- Closes the top or the bottom of a wall-hung panel board and lets the cables in.
- It fits into a U of 1.2 mm steel, 247.6 mm wide inside. Measured from the box's outer back face, the back's inner face is at z = 1.2 and the front flanges' inner faces are at z = 93.8.
- Hollows for the wall screws begin 26 mm from the box's end; stay clear of them.
- 22 load cables enter at top or bottom through M25 glands, and two may share one. They run down gutters at both sides, from x = 86.5 outward.
- One 50 mm² feeder with its earth enters at the top through an M50 gland near the centreline.
- Entries that aren't used must stay shut. The fitter opens the others on site without drilling.
- The wall takes the tug of the cables, not the board's weight. Dry cupboard, up to 40 °C.
- We need 6,000 a year, two for each board.

Twenty-two circuits, two to a gland, need at least 11 M25 entries. Each wall has eight, so a board has 16, and the fitter can choose the nearer end. They stand in two groups of four towards the gutters, with the M50 entry between them. The lower wall's M50 entry stays shut, but one part then serves both ends.

Each entry is a knockout. Its slug is sheared round and pushed in by 0.7 mm, so only two tabs join it to the wall, 2 mm wide and 0.5 mm thick. A hammer breaks those, and until then nothing is open or loose.

The wall is 1.2 mm DC01, punched and folded. It is powder-coated together with the box, after welding, because powder on the laps would keep the welding current out. Three 16 mm laps lie against the box's back and sides for spot welding and end 10 mm short of the screw hollows. The corners are cut back so that the laps don't meet as they fold. The front edge is plain and stops 0.2 mm under the box's flanges.

CAD program (CadQuery, mm):

```python
"""End wall. Outer face on Y = 0; three laps fold inward and are spot-welded to the back and the sides."""

import cadquery as cq

BOX_W = 250
BOX_D = 95
BOX_T, BEND_R = 1.2, 1
LAP = 16
CORNER_RELIEF = 6
FEED_KNOCKOUT, FEED_KNOCKOUT_Z = 50.4, 42  # gland hole M50
KNOCKOUT, KNOCKOUT_XS, KNOCKOUT_ZS, KNOCKOUT_STEP = 25.4, (-101, -63, 63, 101), (29, 70), 0.7  # gland hole M25
KNOCKOUT_CUT, KNOCKOUT_TAB = 0.1, 2
KNOCKOUTS = [((x, z), KNOCKOUT) for x in KNOCKOUT_XS for z in KNOCKOUT_ZS] + [((0, FEED_KNOCKOUT_Z), FEED_KNOCKOUT)]
END_WALL_TOP = BOX_D - BOX_T - 0.2


def block(width, y0, z0, z1):
    """A block centred on X, from y0 to the edge of the laps."""
    return cq.Workplane("XY", origin=(0, y0, z0)).box(width, LAP - y0, z1 - z0, centered=(True, False, False))


def end_wall_folds():
    """The two side laps, and the back lap."""
    width, top = BOX_W - 2 * BOX_T, END_WALL_TOP - BEND_R
    sides = (
        block(width, 0, CORNER_RELIEF, top)
        .edges("|Z and <Y").fillet(BEND_R + BOX_T)
        .cut(block(width - 2 * BOX_T, BOX_T, CORNER_RELIEF, top).edges("|Z and <Y").fillet(BEND_R))
    )
    width = BOX_W - 2 * CORNER_RELIEF
    back = (
        block(width, 0, BOX_T, END_WALL_TOP)
        .edges("|X and <Y and <Z").fillet(BEND_R + BOX_T)
        .cut(block(width, BOX_T, 2 * BOX_T, END_WALL_TOP).edges("|X and <Y and <Z").fillet(BEND_R))
    )
    return sides, back


sides, back = end_wall_folds()
wall = sides.union(back)

for (x, z), diameter in KNOCKOUTS:
    plane = cq.Workplane("XZ", origin=(x, 0, z))
    depth = BOX_T + KNOCKOUT_STEP
    slug = plane.circle(diameter / 2).extrude(-depth)
    recess = plane.circle(diameter / 2).extrude(-KNOCKOUT_STEP)
    # each slug is sheared through, and hangs on two tabs
    shear = (
        plane.circle(diameter / 2).circle(diameter / 2 - KNOCKOUT_CUT).extrude(-depth)
        .cut(plane.rect(diameter + KNOCKOUT_TAB, KNOCKOUT_TAB).extrude(-depth))
    )
    wall = wall.union(slug).cut(recess).cut(shear)

result = wall
```
